Four posts hold a deck parallel to and 177 mm above a bed, both 10 mm aluminium plates, while a lift between them pushes the two apart with 300 N. The lift acts 145 mm from one pair of posts and 185 mm from the other, so a post of the nearer pair is pulled with 300 x 185 / 330 / 2 = 84 N. Each plate has a seat for the post, 10 mm in diameter and 6 mm deep, and an M6 x 16 screw on the same axis, put in from the plate's far side; moving parts pass 16 mm from the post's axis. They stand in a dry instrument case, and 2,000 are needed a year.

The posts must locate the deck as well as hold it, so each end has both a spigot and a thread. I turn them from 16 mm bright bar in 6061-T6; the bar's outside stays as delivered and clears the moving parts by 8 mm.

The spigots are 9.97 mm in diameter and slip into the 10 mm seats with 0.03 mm of play. They are 5 mm long in seats 6 mm deep. The post therefore rests on its shoulders, 3 mm wide all round, and the 177 mm between them alone sets the deck's height.

The M6 threads run in through the spigots and leave 2 mm of wall. Even if that ring took the whole pull, it would see 84 / (0.785 x (9.97² - 6²)) = 1.7 MPa, so steel would only add weight.

Each screw passes 4 mm of plate and a 1 mm gap before it meets the spigot and then enters by 11 mm. The thread is 13 mm deep, so the screw clamps before it reaches the end.

CAD program (build123d, mm):

```python
"""Post."""

from build123d import *

HEADROOM = 15
NEST_Z = 222
SLAB = 10
BED_Z = 66
POST_D = 16
POST_THREAD = (6, 13)
SPIGOT = (9.97, 5)
PLATEN_Z = NEST_Z + HEADROOM
PLATEN_T = 8
SEAL_T = 8
DECK_Z = PLATEN_Z + PLATEN_T + SEAL_T
UP = (Align.CENTER, Align.CENTER, Align.MIN)
CUT = Mode.SUBTRACT
THREAD = {3: 0.5, 4: 0.7, 5: 0.8, 6: 1, 8: 1}


def pins(plane, points, d, depth):
    """Cutters for holes that go down from plane."""
    return [Solid.make_cylinder(d / 2, depth, Plane(plane.from_local_coords(p), z_dir=-plane.z_dir)) for p in points]


def tapped(plane, points, d, depth):
    """Cutters for blind threads, drilled three pitches deeper."""
    return pins(plane, points, d, depth) + pins(plane, points, d - THREAD[d], depth + 3 * THREAD[d])


def turned(*steps, bore=0, chamfer_by=0, z=0):
    """A stepped round piece that stands on z, from (diameter, length) pairs."""
    with BuildPart(mode=Mode.PRIVATE) as piece:
        for d, length in steps:
            with Locations((0, 0, z)):
                Cylinder(d / 2, length, align=UP)
            z += length
        if chamfer_by:
            rims = piece.edges().filter_by(GeomType.CIRCLE).sort_by(Axis.Z)
            chamfer([rims[0], rims[-1]], chamfer_by)
        if bore:
            Hole(bore / 2)
    return piece.part


POST_STEPS = [SPIGOT, (POST_D, DECK_Z - BED_Z - SLAB), SPIGOT]
steps = POST_STEPS

with BuildPart(mode=Mode.PRIVATE) as post:
    add(turned(*steps, chamfer_by=0.5))
    add(tapped(Plane.XY.offset(sum(h for _, h in steps)), [(0, 0)], *POST_THREAD) + tapped(-Plane.XY, [(0, 0)], *POST_THREAD), mode=CUT)

result = post.part
```
